The water tank of a window cleaning robot is an open ABS box that needs a lid for good. Datum: the middle of the tank's rim, z up.

- Rim: 75.5 x 38.5 mm outside with R4.5 corners, wall 1.8 mm.
- Inside lies a felt frame, 71.6 x 34.6 mm outside and 63.5 x 26.5 inside. Its top is at z -9.1. It rests on ribs at x ±34.25, y ±9, and must not lift off them.
- The robot hangs on upright panes any way up, so the joint must hold water in every attitude. There is no pressure.
- About 20 ml of water leaves in an hour, and air must replace it. A stick-on membrane patch, 8 mm across, is available to keep the water in; it needs a flat place outside, at x -20, y 0.
- 50,000 a year.

A lid that is never opened can be welded, which needs no seal. I mould it in ABS to match the tank, as a plate of 1.8 mm with the rim's outline.

For the ultrasonic weld a ridge 0.4 mm high runs round the underside, over the middle of the tank's wall. It melts first and closes the joint all round. A lip 1.5 mm deep fits inside the rim with less than 0.1 mm of play on each side and leans 3 degrees, so that it finds its way in and holds the ridge on the wall.

Four ribs hang down 9.1 mm, exactly over the tank's own. They end at the felt's upper face, so it is held between the two sets and stays put whichever way the robot hangs.

Air comes in through a 2 mm hole at x -20, under the middle of the patch, which leaves 3 mm of flat all round for its glue. Everything draws straight out of a mould that parts at the welding face.

The model, in OpenSCAD:

```openscad
// Tank top.

$fn = 96;

DRAFT = 0.6;  // on the ribs
DIRECTOR = 0.4;
TANK_W = 75.5;
TANK_L = 38.5;
TANK_RIM = 42.6;
TANK_WALL = 1.8;
OUTLET_Z = 31;
WICK_T = 5;  // a felt frame round the walls is wet whichever way up the robot hangs
VENT_AT = [-20, 0];
WICK_RIBS = [for (sx = [-1, 1], sy = [-1, 1]) [sx * (TANK_W / 2 - TANK_WALL - 1.7), sy * 9]];
eps = 0.01;

// A block, w by l at z0, with corner radius r, that narrows toward z1 by the draft.
module slab(w, l, z0, z1, r = 0, draft = 0) {
    h = abs(z1 - z0);
    inset = h * tan(draft);
    translate([0, 0, z0])
        mirror([0, 0, z1 < z0 ? 1 : 0])
            if (r > 0)
                hull()
                    for (x = [-1, 1], y = [-1, 1])
                        translate([x * (w / 2 - r), y * (l / 2 - r), 0])
                            cylinder(h = h, r1 = r, r2 = r - inset);
            else
                linear_extrude(height = h, scale = [1 - 2 * inset / w, 1 - 2 * inset / l])
                    square([w, l], center = true);
}

// A ring along a rounded rectangle (width w, length l, corner radius r), from a section of [outward, height] points.
module along(w, l, r, section) {
    corners = [[1, 1], [-1, 1], [-1, -1], [1, -1]];
    stations = [for (q = [0:3], a = [0:360 / $fn:90])
        [corners[q].x * (w / 2 - r), corners[q].y * (l / 2 - r), 90 * q + a]];
    n = len(stations);
    m = len(section);
    polyhedron(
        points = [for (s = stations, p = section)
            [s.x + (r + p.x) * cos(s.z), s.y + (r + p.x) * sin(s.z), p.y]],
        faces = [for (i = [0:n - 1], j = [0:m - 1])
            let (i2 = (i + 1) % n, j2 = (j + 1) % m)
            each [[i * m + j, i * m + j2, i2 * m + j2],
                  [i * m + j, i2 * m + j2, i2 * m + j]]]
    );
}

difference() {
    union() {
        slab(TANK_W, TANK_L, 0, TANK_WALL, r = 4.5);
        difference() {
            slab(TANK_W - 2 * TANK_WALL - 0.15, TANK_L - 2 * TANK_WALL - 0.15, 0, -1.5, r = 4.5 - TANK_WALL, draft = 3);  // locates it for the weld
            slab(TANK_W - 2 * TANK_WALL - 2.6, TANK_L - 2 * TANK_WALL - 2.6, -1.5 - eps, eps, r = 1.5);
        }
        along(TANK_W - TANK_WALL, TANK_L - TANK_WALL, 4.5 - TANK_WALL / 2,
            [[-0.6 * DIRECTOR, 0], [0, -DIRECTOR], [0.6 * DIRECTOR, 0]]);  // energy director of 60 degrees, as moulded
        for (at = WICK_RIBS)  // keep the wick down
            translate(at)
                slab(2.8, 1.3, 0, OUTLET_Z + WICK_T / 2 - TANK_RIM, draft = DRAFT);
    }
    translate([VENT_AT.x, VENT_AT.y, -eps])  // lets air in as the water goes, through a membrane that keeps the water back
        cylinder(d = 2, h = TANK_WALL + 2 * eps);
}
```
